A gas spring raises the steering handle of a pallet truck when it is let go. Its lower eye needs a pivot across the fork that carries the handle.

- The fork's two cheeks are 12 thick and 94.8 apart inside. Their holes are 8.03.
- The spring's eye sits midway between them. It is 6 wide with a bore of 8.1, and loose sleeves keep it there.
- The spring pushes with 400 N and swings on the pivot at every stroke of the handle.
- The pivot goes in from the side after the handle is in place, and must come out again when the spring is changed.
- It must not wander out in use.
- The truck works indoors. 60 are needed a year.

With the eye in the middle of a wide fork, the pin works as a beam. Half the spring's force at 53.4, the middle of a cheek, gives 200 x 53.4 / 50.3 mm³ = 212 MPa in a diameter of 8. Hardened and ground shaft rod takes that easily. It also gives a wearing surface and a slip fit in the 8.03 holes without any work on the diameter.

So only the ends are machined. Each is faced, chamfered by 0.8 to find the holes, and grooved to 7.6 for a standard circlip. Two circlips hold the pin, and with one removed it slides out sideways.

The grooves' inner faces are 120.8 apart, against 118.8 over the cheeks. This leaves 1 on each side, so paint or a slightly wide weld does not keep the rings out. The pin is 126.8 long overall.

CAD program (build123d, mm):

```python
"""Lower spring pin."""

from build123d import *

YOKE_T = 12
SPRING_PIN = 8
YOKE_PIN_PLAY = 1
ARM_HALF = 46
YOKE_IN = ARM_HALF + 1.4
CIRCLIP = {8: (0.8, 7.6, 0.9, 3.2, 1.5), 16: (1, 15.2, 1.1, 3.7, 2.2), 25: (1.2, 23.9, 1.3, 4.4, 3), 35: (1.5, 33, 1.6, 5.6, 3.9)}  # DIN 471: thickness, groove, slot, lug, back


def rounded(points, radii):
    face = Face(Wire.make_polygon([Vector(*p) for p in points]))
    if face.normal_at().Z < 0:
        face = Face(Wire.make_polygon([Vector(*p) for p in reversed(points)]))
    for index, radius in radii.items():
        face = face.fillet_2d(radius, [face.vertices().sort_by_distance(Vector(*points[index]))[0]])
    return face


def spin(points, radii=None, mode=Mode.ADD, at=Location()):
    """Revolves a half section of (radius, z) points about z, in the open part."""
    add(at * Solid.revolve(Plane.XZ * rounded(points, radii or {}), 360, Axis.Z), mode=mode)


LOWER_PIN_SEAT = YOKE_IN + YOKE_T + YOKE_PIN_PLAY
seat = LOWER_PIN_SEAT

r, (_, groove, slot, *_) = SPRING_PIN / 2, CIRCLIP[SPRING_PIN]
end = [(r, seat), (groove / 2, seat), (groove / 2, seat + slot), (r, seat + slot), (r, seat + 2.2), (r - 0.8, seat + 3), (0, seat + 3)]
with BuildPart() as pin:
    spin([*[(a, -b) for a, b in reversed(end)], *end])

result = pin.part
```
